In a foam aircraft body, this piece gives the thumb screw that locks a detachable wing something solid to pull on. Datum: y outward from the body's centreline, x fore and aft from the screw, z up from the body's glued seam, in mm.

- The lower body half has a bay whose edge is at y 46; outboard of it is solid foam up to the seam, but for a recess 3 deep that takes this piece with about 0.2 to spare all round.
- The upper half covers the seam from about y 52 outward, but for a slot 21 wide for the wing's tab, and is glued on afterwards.
- The wing's tab, 20 wide, lies on the seam's level, and an M3 screw passes through it at y 38.
- The screw's tee nut has a 4.2 barrel and a 10 flange, and enters from below.
- Loads at the screw: 10.3 N outward when the aircraft hangs from the wing, 6 N up or down as the wing twists.
- 20,000 a year, for both wings.

Foam can't hold a thread or a small clamped area, so the load has to spread. I cut a T from 3 mm plywood by laser. It needs no tool, and the nut's prongs bite well in wood.

The head is 46 mm wide and runs from y 48 to 66. It is glued into the lower half's recess, its top level with the seam, and the upper half closes over its outer part on both sides of the tab, so an upward pull can't peel it out. The glued face is about 880 mm², so 10.3 N shears the foam by only 0.012 MPa.

A stem 28 mm wide reaches in over the bay to y 27. The screw stands 8 mm inside the bay's edge, where the nut has free space below. There 6 N x 8 mm bends the stem by 48 N mm, or about 1 MPa, which is nothing for plywood.

The nut's hole is 4.3 mm. The plate is symmetrical and fits both sides.

CAD program (build123d, mm):

```python
"""Lock plate. z = 0 is its underside, 3 mm below the seam."""

from build123d import *

PLY = 3
LOCK_X, LOCK_Y = 525, 38
LOCK_PLATE = [(27, 14, 3), (48, 14, 2), (48, 23, 2), (66, 23, 2)]  # y, half width, corner radius: its head is keyed between the fuselage halves
NUT_BARREL = 4.2


def whole_section(half):
    """A whole outline from its half at positive x."""
    return [*half, *((-y, *rest) for y, *rest in reversed(half))]


def outline(points):
    """A sketch through corners (x, y) or (x, y, radius)."""
    with BuildSketch() as sketch:
        Polygon(*[p[:2] for p in points], align=None)
        for x, y, *radius in points:
            if radius and radius[0]:
                fillet(sketch.vertices().sort_by_distance((x, y, 0))[0], radius[0])
    return sketch.sketch


def lock_plate_outline():
    return [(LOCK_X + x, y, r) for x, y, r in whole_section([(half, y, r) for y, half, r in LOCK_PLATE])]


def nut_hole():
    return Circle(NUT_BARREL / 2 + 0.05, mode=Mode.SUBTRACT)


with BuildPart() as plate:
    with BuildSketch():
        add(outline([(x - LOCK_X, y, r) for x, y, r in lock_plate_outline()]))
        with Locations((0, LOCK_Y)):
            nut_hole()
    extrude(amount=PLY)

result = plate.part
```
